In a turret's index drive, this shaft carries the wheel that the motor turns and drives the next wheel with its own pinion.

Datum: the rear face of the front bearing; sizes run rearward.
- Front roller bearing's inner ring: bore 17 mm, from −12 to 0.
- Next wheel: 63 teeth, module 1.5, from 53 to 75, centre distance 60.75 mm.
- Motor-driven wheel: bore 20 mm, from 76 to 92, keyed 6 mm wide and shrunk on.
- Shim, 2 mm; then a ball bearing, 17 × 40 × 12, from 94 to 106.
- In the way: the turret's main gear, 148 mm over its teeth, from 4 to 32. Its axis is 87.7 mm from yours.

Peak torque is 34 N·m, reversing, in oil mist. The yearly number is 200.

The main gear decides the shape. It leaves 87.7 − 74 = 13.7 from this shaft's axis, and the pinion's tip radius is 15. So the 18 teeth cannot run the whole length. They start at 52, and a 21.5 collar passes the gear with 2.9 to spare.

The pinion is 24 long, 1 more than its wheel at each end. Its teeth are hobbed in the turned shaft. 16MnCr5 is carburised for the flanks, and the seats are ground between centres.

At the collar's end the tooth loads bend the shaft with about 60 N·m: 32 × 60,000/(π × 21.5³) = 61 N/mm², so the slim collar is strong enough.

The wheel's seat is 20.02 for the shrink fit. Its square-ended key bears on a full 12: 3,400/(12 × 2.5) = 113 N/mm² at the peak. Both bearing seats are 17.01.

The part in build123d (millimetres):

```python
"""First pinion shaft. Origin: its front end, 12 ahead of the datum; z runs rearward. The y sizes are the turret's, in which the datum lies at 356."""

import math
from build123d import *

TIGHT = 0.01  # on the shaft: bearing seats, dowels
PRESS = 0.02
RELIEF = (0.6, 2.5)  # grinding reliefs: depth, width
ROOT_R, TOOL_R = 0.6, 0.5  # inside corners that are quenched or carry load: shoulders; keyways, reliefs and counterbores
GROOVE_DEEP = 3
GROOVE_WIDE = 4.8
RIGHT = (1, 0, 0)
UP = (0, 0, 1)
B6203 = (17, 40, 12)
CHAMBER_Y = 356
STAGE_1, STAGE_2, STAGE_3 = (1.25, 28, 72, 432, 16), (1.5, 18, 63, 409, 22), (2, 18, 72, 360, 28)
BACKLASH = 0.08
FIRST_SEAT = 20
GEAR_BEARING_Y = 450
FIRST_COLLAR = 21.5
MOTOR_TEETH, FIRST_TEETH, SECOND_TEETH = [(stage[3] - lap, stage[4] + 2 * lap) for stage, lap in ((STAGE_1, 1), (STAGE_2, 1), (STAGE_3, 2))]  # the pinions' front y and width
KEYS = {6: (6, 3.5, 2.8), 8: (7, 4, 3.3), 14: (9, 5.5, 3.8)}  # DIN 6885 by width: height, depth in shaft and in hub
FIRST_KEY = (6, 12, 440)
KEY_CORNER = {6: 1.5, 8: 2, 14: 3}  # by key width: the key is square-ended, and its keyway longer by this radius at each end; the wheel is also shrunk on
FLIP = Rot(180, 0, 0)


def turned(*rows, mode=Mode.ADD):
    """Revolves a closed half section of (diameter, z) about z; a third number chamfers that corner, or rounds it if negative."""
    at, edges, points = [Vector(row[0] / 2, row[1]) for row in rows], [sum(row[2:]) for row in rows], []
    for k, edge in enumerate(edges):
        points += [at[k] + (at[n % len(at)] - at[k]).normalized() * edge for n in (k - 1, k + 1)] if edge > 0 else [at[k]]
    with BuildSketch(Plane.XZ) as half:
        Polygon(*points, align=None)
        for corner, edge in zip(at, edges):
            if edge < 0:
                fillet(half.vertices().sort_by_distance(corner)[0], -edge)
    return revolve(half.sketch, Axis.Z, mode=mode)


def seal_groove(d, z, way, deep=GROOVE_DEEP, wide=GROOVE_WIDE, radius=0):
    """An O-ring's groove in a bore (way 1) or on a shaft (-1)."""
    floor, mouth = d + 2 * way * deep, d - way
    turned((mouth, z - wide / 2), (floor, z - wide / 2, -radius), (floor, z + wide / 2, -radius), (mouth, z + wide / 2), mode=Mode.SUBTRACT)


def relief(d, shoulder, side, way=-1):
    """Lets the grinding wheel run out on one side of a shoulder, in a bore (way 1) or, with round corners, on a shaft (-1)."""
    seal_groove(d, shoulder + side * RELIEF[1] / 2, way, *RELIEF, TOOL_R * (way < 0))


def centre_holes(*places, d=4):
    add([place * turned((0, 0), (d, 0), (0, -d / 2 / math.tan(math.radians(30))), mode=Mode.PRIVATE) for place in places], mode=Mode.SUBTRACT)


def key_seat(d, key, y0=0, turn=0):
    """Where a key lies on a shaft that begins at y0."""
    return Rot(0, 0, turn) * Plane((d / 2 - KEYS[key[0]][1], 0, key[2] - y0), x_dir=UP, z_dir=RIGHT).location


def shaft_keyway(d, key, y0, turn=0, square=True):
    with BuildPart(mode=Mode.PRIVATE) as slot:
        with BuildSketch():
            if square:
                RectangleRounded(key[1] + 2 * KEY_CORNER[key[0]], key[0], KEY_CORNER[key[0]])
            else:
                SlotOverall(key[1], key[0])
        extrude(amount=key[0])
        fillet(slot.edges().group_by(Axis.Z)[0], TOOL_R)
    add(key_seat(d, key, y0, turn) * slot.part, mode=Mode.SUBTRACT)


def half_tooth(module, teeth, r):
    """Half the angle that a 20 degree involute tooth fills at radius r, in radians."""
    pressure = math.radians(20)
    roll = math.acos(min(1, module * teeth / 2 * math.cos(pressure) / r))
    return (math.pi / 2 - BACKLASH / module) / teeth + math.tan(pressure) - pressure - math.tan(roll) + roll


def spur_teeth(module, teeth, z, width):
    """A toothed wheel with one tooth on +x."""
    pitch = module * teeth / 2
    tip, root, form = pitch + module, pitch - 1.25 * module, max(pitch * math.cos(math.radians(20)), pitch - 0.85 * module)
    radii, step = [form + (tip - form) * f for f in (0, 0.25, 0.6, 1)], 2 * math.pi / teeth
    at = lambda r, angle: (r * math.cos(angle), r * math.sin(angle))
    with BuildSketch(Plane.XY.offset(z)) as wheel:
        with BuildLine():
            rising, falling = [[at(r, side * half_tooth(module, teeth, r)) for r in radii] for side in (-1, 1)]
            tooth = [
                Spline(*rising, mode=Mode.PRIVATE),
                ThreePointArc(rising[-1], (tip, 0), falling[-1], mode=Mode.PRIVATE),
                Spline(*falling, mode=Mode.PRIVATE),
                ThreePointArc(falling[0], at(root, step / 2), at(form, step - half_tooth(module, teeth, form)), mode=Mode.PRIVATE),
            ]
            add([curve.edge().rotate(Axis.Z, 360 * k / teeth) for k in range(teeth) for curve in tooth])
        make_face()
    extrude(wheel.sketch, width, dir=UP)


d, width = B6203[0] + TIGHT, B6203[2]
y0, seat, seat_y, end = CHAMBER_Y - width, FIRST_SEAT + PRESS, STAGE_1[3] + STAGE_1[4], GEAR_BEARING_Y + width
front, root = FIRST_TEETH[0], STAGE_2[0] * (STAGE_2[1] - 2.55)
rows = [(0, y0), (d, y0, 1), (d, CHAMBER_Y), (FIRST_COLLAR, CHAMBER_Y), (FIRST_COLLAR, front, -ROOT_R), (root, front), (root, STAGE_1[3]),
        (seat, STAGE_1[3], -ROOT_R), (seat, seat_y, 0.5), (d, seat_y), (d, end, 1), (0, end)]
with BuildPart() as shaft:
    turned(*[(size, y - y0, *edge) for size, y, *edge in rows])
    spur_teeth(*STAGE_2[:2], front - y0, FIRST_TEETH[1])
    relief(B6203[0], width, -1)
    relief(B6203[0], seat_y - y0, 1)
    shaft_keyway(FIRST_SEAT, FIRST_KEY, y0)
    centre_holes(FLIP, Pos(0, 0, end - y0))

result = shaft.part
```
